The plate behind a propeller's spinner has two jobs: it sits between crankshaft hub and propeller, and it holds the spinner's open end.

All on one axis: the hub has a 10 mm pilot, a 44 mm face and six M5 threads on a 30 mm circle. The propeller's wooden boss clamps against the other side. The spinner is a spun aluminium cone, 125 mm across at its base and 1.52 mm thick. Two slots for the blades cut 34 mm into its skirt from the base, so the skirt can't hold itself round. A central screw pulls the cone toward the plate.

At 7,000 rpm the skirt pushes outward with about 2.5 N per millimetre of rim. The engine gives 7 N·m, 10 N·m at peak. Balance matters. Two per aircraft, so 48 a year.

The slotted skirt wants to open at speed, and a plain disc would only stop it moving backward. So I give the plate a groove, 2 mm deep, with an outer lip that holds the rim in.

The plate is turned from 6061-T6, 128 mm across and 4 mm thick. The groove leaves 0.15 mm round the cone, and a 0.5 mm bevel leads it in. The lip is 1.35 mm thick. With 2.5 N/mm acting 1 mm up, it bends at only about 8 MPa. The groove is turned true to the 10.1 mm pilot hole, because an eccentric spinner would shake.

Six 5.5 mm holes pass the propeller's bolts. The middle stays solid over the hub's face. Outside it, eight 22 mm windows take out about 33 g, evenly spaced to keep the balance.

The part in CadQuery (millimetres):

```python
"""Spinner backplate."""

import math
import cadquery as cq

CLEAR = {3: 3.4, 4: 4.5, 5: 5.5, 6: 6.6, 8: 9}  # clearance holes
PROP_BOLTS, PROP_PILOT = 15, 10
BACKPLATE_T = 4
SPINNER_D = 125
SPINNER_RIM = 2
BACKPLATE_D, RIM_GROOVE, RIM_LEAD_IN = 128, 3, 0.5  # the cone's rim stands in a groove, whose lip holds the slotted skirt in at speed


def polar(radius, degrees):
    return radius * math.cos(math.radians(degrees)), radius * math.sin(math.radians(degrees))


def turned(profile):
    """A solid of revolution about z from (radius, z) corners."""
    return cq.Workplane("XZ").polyline(profile).close().revolve(360, (0, 0, 0), (0, 1, 0))


PROP_HOLES = [polar(PROP_BOLTS, 60 * k) for k in range(6)]
SPINNER_SEAT = SPINNER_D / 2 + 0.15
BACKPLATE_WINDOW, BACKPLATE_WINDOWS = 22, [polar(44, 45 * k) for k in range(8)]  # for lightness

floor, inside = BACKPLATE_T - SPINNER_RIM, SPINNER_SEAT - RIM_GROOVE
groove = turned([
    (inside, BACKPLATE_T),
    (inside, floor),
    (SPINNER_SEAT, floor),
    (SPINNER_SEAT, BACKPLATE_T - RIM_LEAD_IN),
    (SPINNER_SEAT + RIM_LEAD_IN, BACKPLATE_T),
])
backplate = (
    cq.Workplane("XY")
    .circle(BACKPLATE_D / 2)
    .extrude(BACKPLATE_T)
    .faces(">Z")
    .workplane()
    .hole(PROP_PILOT + 0.1)
    .pushPoints(PROP_HOLES)
    .hole(CLEAR[5])
    .pushPoints(BACKPLATE_WINDOWS)
    .hole(BACKPLATE_WINDOW)
    .cut(groove)
)

result = backplate
```
